The lower body half of a folding quadcopter carries its arms, battery and boards. With x right, y to the nose and z up from the feet, it meets the top shell at z 21.4; four arm roots, 8 mm across with 3.1 mm bores and notched rims, turn between z 19.2 and 23.3 at (±20.3, 24.6) and (±20.2, -28.6), the front pair 120° rearward from 34° forward, the rear pair 114° forward from 24° back; a battery 21.9 mm wide, z 11.35 to 21.2, its lower side edges cut off by 1.3 mm at 45°, slides in from the tail to y 17.5, with a floor slot at y 12.7 to 15.4; the flight board lies at z 22.4, with 1.6 mm holes at (±9.5, 19.7) and an 8.2 x 3 mm battery header under it at y 19.2, a 21 mm upright video board at y 24.2, and a 9.4 mm camera holder at z 16.6. Open arms must resist 1.85 mN m yet fold by finger, and the battery must stay in; 200,000 a year.

This piece has to be frame, bearing and spring at once, so I mould it in ABS with 1.05 mm walls. Each arm turns on a 3 mm post that rises to z 24.1, 0.8 mm above the arm, so the closing screw pulls the top shell onto the post and leaves the arm free.

Beside each post a tapered leaf, 11.5 mm long at the front and 9 mm at the rear, presses a tooth into the root's notches. Unbent, the tooth would reach 0.2 mm into a notch's flank, which I estimate holds 7 mN m. Three pairs of rails guide the battery, hook over it and carry the flight board.

An 11 mm wide tongue in the floor bears a 0.85 mm ridge for the battery's slot, with a 30° slope for going in and 40° for coming out. Openings under the hooks and leaves let a two-plate mould form them without slides.

The part in FreeCAD (millimetres):

```python
"""Bottom shell."""

import math
import FreeCAD as App
import Part
from FreeCAD import Vector

ROTOR_X, ROTOR_Y = 38, 36.5
FRONT_ARM, REAR_ARM = 21.3, 19.5  # pivot to rotor
FRONT_SWEEP, REAR_SWEEP = 34, -24  # the open right arms, from +x
FRONT_FOLD, REAR_FOLD = -120, 114  # swing of the right arms into the waist
WALL = 1.05
DRAFT, RIB_DRAFT = 1.5, 0.6
SHUT_OFF = 3  # the lean of an opening's edges, along which the mould's halves shut on each other
SEAM, BELLY = 21.4, 10.2
FLOOR = BELLY + WALL
WAIST = 13.5
TAIL_Y, TAIL_CORNER_Y, TAIL_R = -42.6, -41.1, 80
NOSE_Y = 33.6
BELLY_ROUND = 2.4
HEAD = [(19.3, 10.9, 0.7), (18.3, 20.2, 8), (17.0, 29.5, 1.2), (10.4, 37.1, 0.7), (8.5, NOSE_Y, 1.2), (0, NOSE_Y + 0.3, 80)]
NECK_Y = 5.4
CHIN = [(11, NECK_Y - 2.4), *HEAD]
KEEL_NOSE_Y = 33.0
KEEL = [(0, TAIL_Y, TAIL_R), (WAIST, TAIL_CORNER_Y), (WAIST, 28, 5), (9, KEEL_NOSE_Y, 4)]
REAR_LUGS = [(9, -41.3), (15.9, -41.0, 3.5), (19.9, -35.1, 1.5), (23.8, -33.4, 1.7), (26.3, -28.2, 4), (21.5, -22.7, 6), (11, -16.6)]
FRONT_LUGS = [(14, 16.0), (23.8, 19.8, 3.5), (26.4, 24.6, 3.5), (23.0, 29.9, 5), (13, 29.7)]
REAR_UNDER, FRONT_UNDER, CHIN_UNDER = (18.0, 0.8), (17.6, 0.4), (18.0, 0.6)  # underside and its chamfer
VENT_X, VENT_Y, VENT_W = (1.4, 4.2, 7), (22.6, 29), 1.2  # under the video board; its warm air leaves between the front lugs
ARM_W = 6
ARM_BOTTOM = 19.2
PLAY = 0.2
JAW_PLAY = 0.05
JAW_LOW = ARM_BOTTOM - JAW_PLAY
ROOT_R = 4.0
POST_D = 3.0
POST_TOP = 24.1
POST_DRAFT = 0.55
SCREW_D = 1.4
PILOT_D = 1.1
PILOT_DEPTH = 4.8
LEAD_IN, SLIP = 0.3, 0.1  # SLIP: the gap on each side of what is only laid in
DETENT = 0.7
TOOTH_R = 0.45
TOOTH_HALF = 30
LEAVES = {"front": (11.5, 2.1, 1.35), "rear": (9, 1.5, 1.25)}  # length, and thickness at root and tip
LEAF_BACK, LEAF_GAP, LEAF_TIP, LEAF_LOW, LEAF_HIGH = WAIST + 0.9, 0.3, 0.8, 18.1, 21.3
JAW_END_Y = 11.1  # where the head's wall stops the folded front arm
CAP_D = 10.2
MARK_L = 3.4
MARK_W = 0.5
MARK_H = 0.15
MARK_PITCH = 1.5
BUTTON_Y = -8.1
LENS_Z = 16.6
HOLDER_W = 9.4
HOLDER_Y = 30.6
VIDEO_W = 21
VIDEO_T = 0.8
VIDEO_Y = 24.2
CASE_W = 21.9
CASE_LOW = FLOOR + 0.1
CASE_WALL = 0.9
CASE_FLOOR = CASE_LOW + CASE_WALL
ENTRY, ENTRY_ANGLE = 0.5, 30  # the chamfers under the case's nose and on the bay's sill
CASE_FRONT = 17.5
BAY_X, BAY_ROOF, BAY_MOUTH_Y = 11.15, 21.3, -39.8
JAMB_Y, JAMB_SLOPE = -41.2, 5  # the parting line runs down the mouth's jambs, from outside at the seam to inside at the sill
RAIL_Y, RAIL_L, RAIL_X = [BUTTON_Y + k * 16 for k in (-1, 0, 1)], 2, 9.6  # the middle pair props the flight board under its power switch
KEY = 1.3
KEY_Y = -37
RIB_TOP, RIB_T = 18.8, 1.3
CATCH_W, CATCH_ROOT_Y, CATCH_Y = 11, 4.5, 12.7  # the tongue in the bay's floor, and the rear foot of its ridge
CATCH_H, CATCH_LAND, CATCH_HOLD, CATCH_SPAN = 0.85, 0.3, 40, 6  # the ridge: height, top, slope of the front face, which holds, width
CATCH_RAMP = CATCH_H / math.tan(math.radians(ENTRY_ANGLE))  # its lead-in, toward the tail
CATCH_L = CATCH_RAMP + CATCH_LAND + CATCH_H / math.tan(math.radians(CATCH_HOLD))
CONTACT_H = 7.5
PLUG_Z = CASE_FLOOR + CONTACT_H / 2
HEADER_Y, HEADER_W, HEADER_T = 19.2, 8.2, 3
BOARD_Z = 22.4
BOARD_POST, BOARD_POST_D = (9.5, 19.7), 3.2


def polar(r, angle, about=(0, 0)):
    return about[0] + r * math.cos(math.radians(angle)), about[1] + r * math.sin(math.radians(angle))


def lean(height, angle):
    return abs(height) * math.tan(math.radians(angle))


HINGES = {
    "front": (FRONT_ARM, polar(-FRONT_ARM, FRONT_SWEEP, (ROTOR_X, ROTOR_Y)), FRONT_SWEEP, FRONT_FOLD),
    "rear": (REAR_ARM, polar(-REAR_ARM, REAR_SWEEP, (ROTOR_X, -ROTOR_Y)), REAR_SWEEP, REAR_FOLD),
}
PIVOTS = [(side * pivot[0], pivot[1]) for _, pivot, _, _ in HINGES.values() for side in (1, -1)]


def whole(half):
    """A right half outline and its mirror image, anticlockwise."""
    return [*half, *((-p[0], *p[1:]) for p in reversed(half) if p[0])]


def outline(points):
    """The closed wire through (x, y, z) points."""
    corners = [Vector(*p) for p in points]
    return Part.makePolygon(corners + corners[:1])


def prism(points, along):
    """The solid that a flat outline sweeps along a vector."""
    return Part.Face(outline(points)).extrude(Vector(*along))


def rounded(corners):
    """The closed wire around (point, radius) corners; radius 0 leaves a corner sharp."""
    points = [point for point, _ in corners]
    paths = []
    for before, (corner, radius), after in zip(points[-1:] + points, corners, points[1:] + points[:1]):
        if not radius:
            paths.append([corner])
            continue
        u, v = (before - corner).normalize(), (after - corner).normalize()
        half = u.getAngle(v) / 2
        run, depth = radius / math.tan(half), radius / math.sin(half) - radius
        paths.append([corner + u * run, corner + (u + v).normalize() * depth, corner + v * run])
    edges = []
    for path, following in zip(paths, paths[1:] + paths[:1]):
        if len(path) == 3:
            edges.append(Part.Arc(*path).toShape())
        edges.append(Part.LineSegment(path[-1], following[0]).toShape())
    return Part.Wire(edges)


def profile(points, z, inset=0.0, least_r=0.2):
    """The wire of an anticlockwise outline at height z, moved in by inset; its rounded corners keep least_r."""
    corners = []
    for a, b, c in zip(points[-1:] + points, points, points[1:] + points[:1]):
        u = (Vector(*b[:2]) - Vector(*a[:2])).normalize()
        v = (Vector(*c[:2]) - Vector(*b[:2])).normalize()
        corner = Vector(b[0], b[1], z) + Vector(-u.y - v.y, u.x + v.x, 0) * (inset / (1 + u.dot(v)))
        radius = max(b[2] - math.copysign(1, u.cross(v).z) * inset, least_r) if len(b) > 2 else 0
        corners.append((corner, radius))
    return rounded(corners)


def stack(points, *levels):
    """A ruled solid through one outline at several (height, inset)."""
    return Part.makeLoft([profile(points, z, inset) for z, inset in levels], True, True)


def tapered(*rectangles):
    """A ruled solid through level rectangles (x0, x1, y0, y1, z)."""
    return Part.makeLoft([outline([(x0, y0, z), (x1, y0, z), (x1, y1, z), (x0, y1, z)]) for x0, x1, y0, y1, z in rectangles], True, True)


def block(x0, x1, y0, y1, z0, z1, draft=0.0):
    """A box with its sizes at z0; the sides lean in toward z1, above it, by the draft."""
    (x0, x1), (y0, y1), off = sorted((x0, x1)), sorted((y0, y1)), lean(z1 - z0, draft)
    if not draft:
        return Part.makeBox(x1 - x0, y1 - y0, z1 - z0, Vector(x0, y0, z0))
    # A wedge narrows along y, so it is drawn lying and then set upright
    wedge = Part.makeWedge(x0, z0, -y1, -y1 + off, x0 + off, x1, z1, -y0, -y0 - off, x1 - off)
    return wedge.rotated(Vector(0, 0, 0), Vector(1, 0, 0), 90)


def flared(x0, x1, y0, y1, z0, z1, angles):
    """A box with its sizes at z0; the sides at x0, x1, y0 and y1 lean out toward z1, each by its own angle."""
    left, right, rear, front = (lean(z1 - z0, angle) for angle in angles)
    return tapered((x0, x1, y0, y1, z0), (x0 - left, x1 + right, y0 - rear, y1 + front, z1))


def pin(x, y, d, z0, z1, draft):
    """An upright round with diameter d at z0; it narrows toward z1 by the draft."""
    return Part.makeCone(d / 2, d / 2 - lean(z1 - z0, draft), abs(z1 - z0), Vector(x, y, z0), Vector(0, 0, math.copysign(1, z1 - z0)))


def turned(points, x=0.0, y=0.0):
    """(radius, height) points revolved about an upright axis."""
    face = Part.Face(outline([(x + r, y, z) for r, z in points]))
    return face.revolve(Vector(x, y, 0), Vector(0, 0, 1), 360)


def corner_fill(x, z, size, y0, y1, beyond):
    """A prism along y whose 45 degree face cuts size off the lower right corner (x, z); it runs on outward to x = beyond, and a little downward."""
    section = [(x - size - 0.3, z - 0.3), (beyond, z - 0.3), (beyond, z + size), (x, z + size)]
    return prism([(u, y0, v) for u, v in section], (0, y1 - y0, 0))


def both(*solids):
    """Features of the right side, and the same on the left."""
    return [s for solid in solids for s in (solid, solid.mirror(Vector(0, 0, 0), Vector(1, 0, 0)))]


def bottom_form(inset):
    """The bottom shell as solids, keel first: its outside (inset 0), or the room within a wall of that thickness."""
    rim = (SEAM + inset, inset - lean(inset, DRAFT))
    keel = stack(whole(KEEL), (BELLY + inset, inset + lean(SEAM - BELLY - inset, DRAFT)), rim)
    belly_edges = [e for e in keel.Edges if e.BoundBox.ZMax < BELLY + inset + 0.1 and e.CenterOfMass.y > TAIL_CORNER_Y + 4]
    keel = keel.makeFillet(BELLY_ROUND - inset, belly_edges)
    trays = []
    for half, (under, chamfer_size) in ((REAR_LUGS, REAR_UNDER), (FRONT_LUGS, FRONT_UNDER), (CHIN, CHIN_UNDER)):
        floor = JAW_LOW - WALL + inset if inset else under + chamfer_size
        side = inset + lean(SEAM - floor, DRAFT)
        trays.append(stack(whole(half), *([] if inset else [(under, side + chamfer_size)]), (floor, side), rim))
    return [keel, *trays]


def jaws(z0, z1):
    """The room that the four arms sweep between the lugs; its two flanks are their stops."""
    rooms = []
    for end, (length, pivot, sweep, fold) in HINGES.items():
        first, last = sorted((sweep, sweep + fold))
        flanks = polar(ARM_W / 2, first - 90, pivot), polar(ARM_W / 2, last + 90, pivot)
        reach = length - CAP_D / 2
        fan = [pivot, flanks[0], polar(reach, first, flanks[0]), polar(reach, (first + last) / 2, pivot), polar(reach, last, flanks[1]), flanks[1]]
        room = prism([(x, y, z0) for x, y in fan], (0, 0, z1 - z0))
        more = [Part.makeCylinder(ROOT_R + PLAY, z1 - z0, Vector(*pivot, z0))]
        if end == "front":
            more.append(block(pivot[0] - ROOT_R - 0.5, pivot[0] + 0.5, JAW_END_Y, pivot[1], z0, z1))
        rooms.append(room.fuse(more).removeSplitter())
    return both(*rooms)


def tooth_way(end):
    """From a right pivot to its tooth: opposite the middle of the swing, so that one arm serves left and right."""
    _, _, sweep, fold = HINGES[end]
    return 180 + sweep + fold / 2


def leaf(end):
    """A right hinge's detent leaf, which lies along y and is rooted toward the waist: the x of its tooth's nose, the y of its root and tip, and its way along y."""
    x, y = polar(ROOT_R - DETENT + TOOTH_R, tooth_way(end), HINGES[end][1])
    way = math.copysign(1, y)
    return x + TOOTH_R, y - way * LEAVES[end][0], y + way * LEAF_TIP, way


def detent_leaf(end):
    """The leaf tapers, so that it bends evenly. It is drawn unbent, with its tooth 0.2 into the flank that it presses on."""
    pivot, (_, root_t, tip_t), (_, root, tip, _) = HINGES[end][1], LEAVES[end], leaf(end)
    face = pivot[0] - ROOT_R - LEAF_GAP
    apex = polar(ROOT_R - DETENT + TOOTH_R - TOOTH_R / math.sin(math.radians(TOOTH_HALF)), tooth_way(end), pivot)
    corners = [(Vector(*apex, ARM_BOTTOM), TOOTH_R)]
    corners += [(Vector(*polar(3.5, tooth_way(end) + side * TOOTH_HALF, apex), ARM_BOTTOM), 0) for side in (-1, 1)]
    tooth = Part.Face(rounded(corners)).extrude(Vector(0, 0, LEAF_HIGH - ARM_BOTTOM))
    tooth = tooth.common(block(face - 0.5, face - 0.5 + ROOT_R, root, tip, ARM_BOTTOM, LEAF_HIGH))
    blade = [(LEAF_BACK, root), (LEAF_BACK + root_t, root), (face, pivot[1]), (face, tip), (face - tip_t, tip)]
    spring = prism([(x, y, LEAF_LOW) for x, y in blade], (0, 0, LEAF_HIGH - LEAF_LOW)).fuse(tooth).removeSplitter()
    # The tooth's top is bevelled, so that the arm pushes it aside as it goes on the post
    bevel = turned([(0, LEAF_HIGH - 0.7), (ROOT_R - DETENT - 0.1, LEAF_HIGH - 0.7), (ROOT_R, LEAF_HIGH + 0.1), (0, LEAF_HIGH + 0.1)], *pivot)
    return spring.cut(bevel)


def marks(count, x, y, z0, z1):
    """One or two bars along x, about a point."""
    return [block(x - MARK_L / 2, x + MARK_L / 2, y + off - MARK_W / 2, y + off + MARK_W / 2, z0, z1) for off in ((k - (count - 1) / 2) * MARK_PITCH for k in range(count))]


def entry_chamfer(y, z, along, up):
    """What a lead-in takes off an edge across the battery's way at (y, z); the material lies toward along in y and toward up in z."""
    run = ENTRY / math.tan(math.radians(ENTRY_ANGLE))
    section = [(y - along * run, z + up * 2 * ENTRY), (y - along * run, z - up * ENTRY), (y + along * 2 * run, z - up * ENTRY)]
    return prism([(-BAY_X, u, v) for u, v in section], (2 * BAY_X, 0, 0))


def pilot(x, y, top):
    """The hole for a thread-forming screw, with its lead-in."""
    return turned([(0, top - PILOT_DEPTH), (PILOT_D / 2, top - PILOT_DEPTH), (PILOT_D / 2, top - LEAD_IN), (SCREW_D / 2 + 0.05, top), (0, top)], x, y)


def battery_mouth(end_y):
    """The bay's mouth between the jambs' parting line and end_y. The jambs are drafted away from that line: upward ahead of it, downward behind it."""
    def corner(side, y, z):
        parting = SEAM - (y - JAMB_Y) / lean(1, JAMB_SLOPE)
        return side * (BAY_X + lean(z - parting, RIB_DRAFT)), y, z

    section = [(JAMB_Y, SEAM), (JAMB_Y + lean(SEAM - BELLY, JAMB_SLOPE), BELLY), (end_y, BELLY), (end_y, SEAM)]
    return Part.makeLoft([outline([corner(side, y, z) for y, z in section]) for side in (-1, 1)], True, True)


def bottom_openings():
    """The bottom shell's openings toward the seam: the inner part of the battery's mouth, and the camera's notch."""
    return [battery_mouth(BAY_MOUTH_Y), block(-HOLDER_W / 2 - SLIP, HOLDER_W / 2 + SLIP, HOLDER_Y + 0.4, NOSE_Y + 1, LENS_Z - HOLDER_W / 2, SEAM + 1, -SHUT_OFF)]


def rail_sides(y, z):
    """Where the two sides of the rail at y lie at height z; the opening under its hook is flush with them."""
    half = RAIL_L / 2 + lean(SEAM - z, SHUT_OFF)
    return y - half, y + half


def under_windows():
    """Openings in the underside: beneath each rail's hook and each detent leaf, the cores of the board's posts, and the outer part of the battery's mouth."""
    rooms = [flared(RAIL_X - 0.2, BAY_X, *rail_sides(y, BAY_ROOF), BAY_ROOF, BELLY - 0.5, (SHUT_OFF, RIB_DRAFT, SHUT_OFF, SHUT_OFF)) for y in RAIL_Y]
    for end in HINGES:
        nose, root, tip, way = leaf(end)
        rooms.append(block(WAIST, nose + 0.1, root, tip + way * 0.6, BELLY + 6, ARM_BOTTOM))
    rooms.append(pin(*BOARD_POST, 1.6, BELLY - 0.5, BOARD_Z - PILOT_DEPTH - WALL, RIB_DRAFT))
    return [*both(*rooms), battery_mouth(TAIL_Y - 1)]


def vent(x, z0, z1):
    """An upright slot along y with round ends."""
    r = VENT_W / 2
    y0, y1 = VENT_Y[0] + r, VENT_Y[1] - r
    edges = [
        Part.LineSegment(Vector(x + r, y0, z0), Vector(x + r, y1, z0)).toShape(),
        Part.Arc(Vector(x + r, y1, z0), Vector(x, y1 + r, z0), Vector(x - r, y1, z0)).toShape(),
        Part.LineSegment(Vector(x - r, y1, z0), Vector(x - r, y0, z0)).toShape(),
        Part.Arc(Vector(x - r, y0, z0), Vector(x, y0 - r, z0), Vector(x + r, y0, z0)).toShape(),
    ]
    return Part.Face(Part.Wire(edges)).extrude(Vector(0, 0, z1 - z0))


SIDES = {"left": -1, "right": 1}
CORNERS = [f"{end} {side}" for end in HINGES for side in SIDES]
CLOCKWISE = ("front left", "rear right")


def corner_of(corner):
    end, side = corner.split()
    return end, SIDES[side]


foot = FLOOR - 0.3
keel, *trays = bottom_form(0)
shell = keel.fuse(trays).removeSplitter()
shell = shell.cut(bottom_form(WALL)).removeSplitter()
shell = shell.cut(jaws(JAW_LOW, SEAM + 1)).removeSplitter()
shell = shell.cut(bottom_openings())
shell = shell.cut(entry_chamfer(BAY_MOUTH_Y, FLOOR, 1, -1))

# Pivot posts
tip = POST_D / 2 - lean(POST_TOP - JAW_LOW, POST_DRAFT)
post = [(0, JAW_LOW - 0.3), (POST_D / 2, JAW_LOW - 0.3), (tip, POST_TOP - LEAD_IN), (tip - LEAD_IN, POST_TOP), (0, POST_TOP)]
shell = shell.fuse([turned(post, x, y) for x, y in PIVOTS]).removeSplitter()
shell = shell.cut([pilot(x, y, POST_TOP) for x, y in PIVOTS])

# Rails: they guide the battery, hook over it, carry the flight board and locate the top shell
inner = WAIST - WALL
hook = [(RAIL_X, BAY_ROOF), (inner - 0.1, BAY_ROOF), (inner - 0.1, BOARD_Z - 0.5), (inner - 0.4, BOARD_Z), (RAIL_X, BOARD_Z)]
hook_half = RAIL_L / 2 - 0.05
for y in RAIL_Y:
    sides = [(*rail_sides(y, z), z) for z in (foot, RIB_TOP, SEAM)]
    rail = tapered(*((BAY_X - 0.3, x, *side) for x, side in zip((inner - 0.1, inner + 0.3, inner + 0.25), sides)))
    shell = shell.fuse(both(rail)).removeSplitter()
    shell = shell.fuse(both(prism([(x, y - hook_half, z) for x, z in hook], (0, 2 * hook_half, 0)))).removeSplitter()

# Cross ribs: the battery's stop and its key, the video board's slot, the camera holder's slot
ribs = [block(HEADER_W / 2 + 0.5, WAIST, CASE_FRONT - 0.05, CASE_FRONT + RIB_T, foot, RIB_TOP, RIB_DRAFT),
        corner_fill(CASE_W / 2 + 0.3, CASE_LOW, KEY, KEY_Y, KEY_Y + RIB_T, WAIST),
        *(block(VIDEO_W / 2 - 1.2, WAIST, y, y + way * RIB_T, foot, RIB_TOP, RIB_DRAFT) for y, way in ((VIDEO_Y - SLIP, -1), (VIDEO_Y + VIDEO_T + SLIP, 1))),
        block(VIDEO_W / 2 + 2 * SLIP, WAIST, VIDEO_Y - 0.5, VIDEO_Y + VIDEO_T + 0.5, foot, PLUG_Z - 2, RIB_DRAFT),
        block(HOLDER_W / 2 + 0.3, WAIST, HOLDER_Y - RIB_T - SLIP, HOLDER_Y - SLIP, foot, LENS_Z, RIB_DRAFT)]
mid_wall = bottom_form(WALL / 2)[0]
shell = shell.fuse(both(*(rib.common(mid_wall).Solids[0] for rib in ribs))).removeSplitter()
shell = shell.fuse(block(-HEADER_W / 2, HEADER_W / 2, HEADER_Y + HEADER_T / 2 + SLIP, HEADER_Y + HEADER_T / 2 + SLIP + RIB_T, foot, RIB_TOP, RIB_DRAFT)).removeSplitter()

# Posts for the flight board
shell = shell.fuse(both(pin(*BOARD_POST, BOARD_POST_D, BOARD_Z, foot, -RIB_DRAFT))).removeSplitter()
shell = shell.cut(both(pilot(*BOARD_POST, BOARD_Z)))
shell = shell.cut(under_windows()).removeSplitter()

# Detent leaves: each stands free in its opening, on a block that ties it to the keel's wall
for end in HINGES:
    nose, root, _, way = leaf(end)
    shell = shell.fuse(both(block(WAIST - 0.8, nose - 0.4, root - way * 1.4, root, JAW_LOW - 0.3, LEAF_HIGH), detent_leaf(end))).removeSplitter()

# Battery catch: a tongue in the floor whose ridge clicks into the case; and the vents
tip = CATCH_Y + CATCH_L + 0.1
low, high = BELLY - 0.5, BELLY + WALL + 0.1
gap = block(-CATCH_W / 2 - WALL, CATCH_W / 2 + WALL, CATCH_ROOT_Y, tip + WALL, low, high)
gap = gap.cut(block(-CATCH_W / 2, CATCH_W / 2, CATCH_ROOT_Y, tip, low, high))
shell = shell.cut([gap, *(vent(side * x, low, high) for x in VENT_X for side in (1, -1))])
crest = CATCH_Y + CATCH_RAMP
ridge = [(CATCH_Y, FLOOR), (CATCH_Y + CATCH_L, FLOOR), (crest + CATCH_LAND, FLOOR + CATCH_H), (crest, FLOOR + CATCH_H)]
shell = shell.fuse(prism([(-CATCH_SPAN / 2, y, z) for y, z in ridge], (CATCH_SPAN, 0, 0))).removeSplitter()

# Under each lug, the mark of the propeller that belongs there
for corner in CORNERS:
    end, side = corner_of(corner)
    (x, y), under = HINGES[end][1], (FRONT_UNDER if end == "front" else REAR_UNDER)[0]
    shell = shell.fuse(marks(1 if corner in CLOCKWISE else 2, side * (x + 1), y, under - MARK_H, under + 0.3)).removeSplitter()

result = shell
Part.show(result)
```
